Two circuit boards, 176x120 mm, need a floor in an indoor controller built 2,000 times a year, and are fitted before it is lowered in. In mm from the middle of the case's lower rear edge (x right, y forward, z up), their centres lie at y 187 and 312, with M3 holes at x 0 and ±83, 55 before and behind each centre; three M3 pillars end at z 73.6, at x/y -22/124, -45/376.5 and 45/376.5. Side panels 193 apart and the cover screw on with M4 at y 252, z 84 and 100, and may pass on a 100 N push; a wall ends at y 115.2, flanges leave 190.6 between them behind y 139 and ahead of y 365 (382 below z 76), and cable saddles need edge notches, 26 wide, 6 deep at the rear (x 18 and 48) and 8x8 at the front (x -84).

A flat 1.2 mm steel sheet, 187 mm wide over the 252.5 mm between the pillar rows, would sag about 6 mm under 100 N at mid-span: 100 × 252.5³ / (48 × 210,000 × 27). So I bend up a rim on each side. The rims are 32 mm high because the cover's screws sit 26.4 mm above the underside. They stop 2 and 3 mm short of the neighbouring flanges; the plate runs on between the rear ones and under the front ones.

The plate reaches 7 mm past the boards at the rear and 9 mm at the front. The pillar screws sit in these strips, so they can be driven with the boards in place.

The sheet is DC01, turret-punched, bent and zinc-plated. Twelve 4.2 mm holes take pressed board standoffs. The four M4 threads are drawn collars, 2.3 mm long, not 1.2. Each notch widens 0.5 mm a side behind its mouth for the saddle's barbs.

The part in CadQuery (millimetres):

```python
"""Deck."""

import cadquery as cq

W = 196
T, R = 1.2, 1  # sheet, inner bend radius
PLAY = 0.3  # inside each flank of the cover, for the coat and the bends
INNER = W / 2 - T - PLAY  # half the width between the side panels
RELIEF = R + 1.5 * T  # from a flange's outer face to the end of its relief
TRAY_Z = 2 * T
FLOOR = TRAY_Z + T
PILLAR = 70
DECK_Z, DECK_RIM, DECK_Y, DECK_RIM_Y = FLOOR + PILLAR, 32, (120, 381), (141, 362)
COLLAR = 1.1  # height of the drawn and tapped collars
CLEAR = {3: 3.4, 4: 4.5}
CLINCH_D = 4.2  # shank of the pressed nuts and standoffs
RIBBON_NOTCH, WIRE_NOTCH = (26, 6), (8, 8)  # width and depth for an edge saddle
SADDLE_CATCH, SADDLE_MOUTH = 0.5, 2  # the notch widens behind its mouth, for the barbs


def grid(xs, ys):
    return [(x, y) for x in xs for y in ys]


DECK_BOARD = dict(holes=grid((-83, 0, 83), (-55, 55)))
CONTROL = dict(DECK_BOARD, y=187, plugs=dict(drive=(48, -51), interface=(18, -51)))
AMPLIFIER = dict(DECK_BOARD, y=312)
SIDE_Y, COVER_Z, SIDE_Z = [10 + 121 * k for k in range(4)], 100, 84
DECK_SEATS = grid([SIDE_Y[2]], (SIDE_Z, COVER_Z))
PILLARS = [(-22, 124), (-45, 376.5), (45, 376.5)]
DECK_POSTS = [(x, b["y"] + y) for b in (CONTROL, AMPLIFIER) for x, y in b["holes"]]
DECK_SADDLES = [(CONTROL["plugs"][name][0], DECK_Y[0]) for name in ("interface", "drive")]
KEY_SADDLE = (-84, DECK_Y[1])


def block(half, radius, z):
    """Block as long as the rims, with its lower long edges rounded."""
    return (
        cq.Workplane("XY")
        .box(2 * half, DECK_RIM_Y[1] - DECK_RIM_Y[0], DECK_RIM, centered=(True, True, False))
        .edges("|Y and <Z")
        .fillet(radius)
        .translate((0, sum(DECK_RIM_Y) / 2, z))
    )


def holes(points, d):
    return cq.Workplane("XY", origin=(0, 0, DECK_Z)).pushPoints(points).circle(d / 2).extrude(T)


def notches(points, size, inward):
    """Notches in a sheet's edge, which an edge saddle snaps into."""
    wide, deep = size
    sheet = cq.Workplane("XY", origin=(0, 0, DECK_Z))
    mouth = sheet.pushPoints([(x, y + inward * deep / 2) for x, y in points]).rect(wide, deep).extrude(T)
    catch = (
        sheet.pushPoints([(x, y + inward * (deep + SADDLE_MOUTH) / 2) for x, y in points])
        .rect(wide + 2 * SADDLE_CATCH, deep - SADDLE_MOUTH)
        .extrude(T)
    )
    return mouth.union(catch)


# bent sheet with its two rims
deck = block(INNER, R + T, DECK_Z).cut(block(INNER - T, R, DECK_Z + T))

# floor, which runs past the rims at both ends
deck = deck.union(
    cq.Workplane("XY", origin=(0, sum(DECK_Y) / 2, DECK_Z))
    .rect(2 * (INNER - RELIEF), DECK_Y[1] - DECK_Y[0])
    .extrude(T)
)
deck = deck.cut(holes(DECK_POSTS, CLINCH_D)).cut(holes(PILLARS, CLEAR[3]))
deck = deck.cut(notches(DECK_SADDLES, RIBBON_NOTCH, 1))
deck = deck.cut(notches([KEY_SADDLE], WIRE_NOTCH, -1))

# tapped collars, drawn out of the back of the sheet
for s in (-1, 1):
    deck = deck.union(
        cq.Workplane("YZ", origin=(s * (INNER - T), 0, 0))
        .pushPoints(DECK_SEATS)
        .circle((4 + T) / 2)
        .extrude(-s * COLLAR)
    )
deck = deck.cut(cq.Workplane("YZ").pushPoints(DECK_SEATS).circle(4 / 2).extrude(W / 2, both=True))

result = deck
```
